A depth camera looks forward through the nose of a picking cart, and a smoked pane hides it. The bezel holds this pane in the shell. Measured forward from the camera's front face, the shell's outer skin lies 10.6 mm ahead at the middle of the view. The shell is 3 mm thick, has a 350 mm radius seen from above, and leans back by 1.5 degrees. Its opening is an upright slot with round ends, 64 x 92 mm. The pane is flat, 62 x 90 x 2 mm, with the same round ends, and 56 x 84 mm of it must stay clear. Nothing may come closer than 2 mm to the camera. Apart from knocks in passing there is no load. Yearly need: 300, visible, in the colour of the shell.

The bezel joins a flat pane to a curved, leaning shell, so the thickness of its rim changes all the way round. Printed in nylon powder it needs no tool for that shape, and PA12 takes the shell's paint.

Its front follows the skin and fills the opening with 0.3 mm of play. Behind the shell a flange reaches 4 mm past the opening all round. It is the face for the adhesive, and it keeps the bezel from being pulled out forward.

The pane goes in from behind, into a rebate with 0.3 mm of play. It stops against a lip that laps it by 2 mm and leaves the 56 x 84 mm view. The pane's back then lies 4 mm ahead of the camera, and the bezel's own back 3 mm.

The wall beside the pane calls for a smaller pane than the brief's. For 62 x 90 mm the rebate would be 62.6 mm wide and the rim is 63.4 mm, which would leave a wall of 0.4 mm, and along the upper sides this wall alone joins the flange to the lip. In nylon powder it should be about 1 mm; with less, a knock on the front could break the rim off its flange and push the pane toward the camera. So the pane's designer is asked to cut the pane to 60 x 88 mm, and the rebate is drawn for that, at 60.6 x 88.6 mm; a pane of 62 x 90 mm doesn't go in. The wall is 1.4 mm, and the view stays as it is.

In front of the pane the mouth widens at 28 degrees, which helps to keep the rim out of the camera's view.

The model, in build123d:

```python
"""Camera bezel.

The origin lies on the floor under the middle of the cart's rack; -y is forward and +z up.
The camera's front face lies at y = -306, and the middle of its view at x = 0, z = 110.
"""

import functools
import math
from build123d import *

SIDES = (1, -1)  # +x first


def both(*points):
    """Each point and its mirror image across the middle plane."""
    return [(side * x, *rest) for x, *rest in points for side in SIDES]


HALF_WIDTH = 262  # at the lower edge of the shells
NOSE = (-318, 350, 120, -1)  # tip, radius of the end, radius of its corners, the way it points
TAIL = (496, 700, 80, 1)
DRAFT = 1.5
WALL = 3
SHELL_Z, SHELL_TOP = 57, 195
CAMERA_Z = 110
WINDOW_W, WINDOW_H = 56, 84
BEZEL_RIM, BEZEL_FLANGE, BEZEL_BACK_Y = 4, 4, -310
PANE_T, PANE_LAP = 2, 2  # a wider lap would thin the wall beside the pane
LENS_PLAY = 0.3


def on_outline(end, angle, inset):
    """The point of that end, so far inside the shell, where the outline has turned by angle from the tip."""
    tip, big, small, way = end
    a, joint = math.radians(angle), math.asin((HALF_WIDTH - small) / (big - small))
    hub = (big - small) * math.sin(min(a, joint)), (big - small) * math.cos(min(a, joint))
    return hub[0] + (small - inset) * math.sin(a), tip + way * (hub[1] + (small - inset) * math.cos(a) - big)


def lean(z):
    """How far the draft has drawn the skin in at this height."""
    return (z - SHELL_Z) * math.tan(math.radians(DRAFT))


def end_arcs(end, inset):
    """The three arcs round one end of the base."""
    _, big, small, way = end
    joints = both(on_outline(end, math.degrees(math.asin((HALF_WIDTH - small) / (big - small))), inset))
    with BuildLine() as arcs:
        ThreePointArc(joints[1], on_outline(end, 0, inset), joints[0])
        for side, start, stop in zip(SIDES, joints, both(on_outline(end, 90, inset))):
            RadiusArc(start, stop, side * way * (small - inset))
    return arcs.edges()


def plan(inset):
    """The base seen from above, so far inside the shell's lower edge."""
    with BuildSketch() as outline:
        with BuildLine():
            add(end_arcs(NOSE, inset) + end_arcs(TAIL, inset))
            for start, stop in zip(both(on_outline(NOSE, 90, inset)), both(on_outline(TAIL, 90, inset))):
                Line(start, stop)
        make_face()
    return outline.sketch


@functools.cache
def tub(bottom, top, inset, edge=0):
    """The solid skin between two heights, with draft and a rounded upper edge."""
    with BuildPart() as skin:
        extrude(plan(inset + lean(bottom)).moved(Pos(0, 0, bottom)), amount=top - bottom, dir=(0, 0, 1), taper=DRAFT)
        if edge:
            fillet(skin.edges().group_by(Axis.Z)[-1], edge)
    return skin.part


def window_outline(grow):
    with BuildSketch() as outline:
        with Locations((0, CAMERA_Z)):
            SlotOverall(WINDOW_H + 2 * grow, WINDOW_W + 2 * grow, rotation=90)
    return outline.sketch


def through_end(outline, end):
    """An outline in x and z, drawn along y through one end of the base."""
    tip, _, _, way = end
    with BuildPart() as prism:
        extrude(Plane.XZ.offset(-tip) * outline, amount=160, dir=(0, -way, 0))
    return prism.part


back = Plane.XZ.offset(-BEZEL_BACK_Y)
with BuildPart() as flange:
    add(through_end(window_outline(BEZEL_RIM + BEZEL_FLANGE), NOSE))
    add(tub(SHELL_Z - 5, SHELL_TOP, WALL + 0.02), mode=Mode.INTERSECT)
with BuildPart() as bezel:
    add(through_end(window_outline(BEZEL_RIM - LENS_PLAY), NOSE))
    add(tub(SHELL_Z, SHELL_TOP, 0), mode=Mode.INTERSECT)
    add(flange.part)
    split(bisect_by=back.offset(-1), keep=Keep.TOP)
    extrude(back.offset(-1) * window_outline(PANE_LAP + LENS_PLAY), amount=PANE_T + 1, dir=(0, -1, 0), mode=Mode.SUBTRACT)  # rebate for the pane
    extrude(back.offset(PANE_T) * window_outline(0), amount=8, dir=(0, -1, 0), taper=-28, mode=Mode.SUBTRACT)  # chamfered mouth

result = bezel.part
```
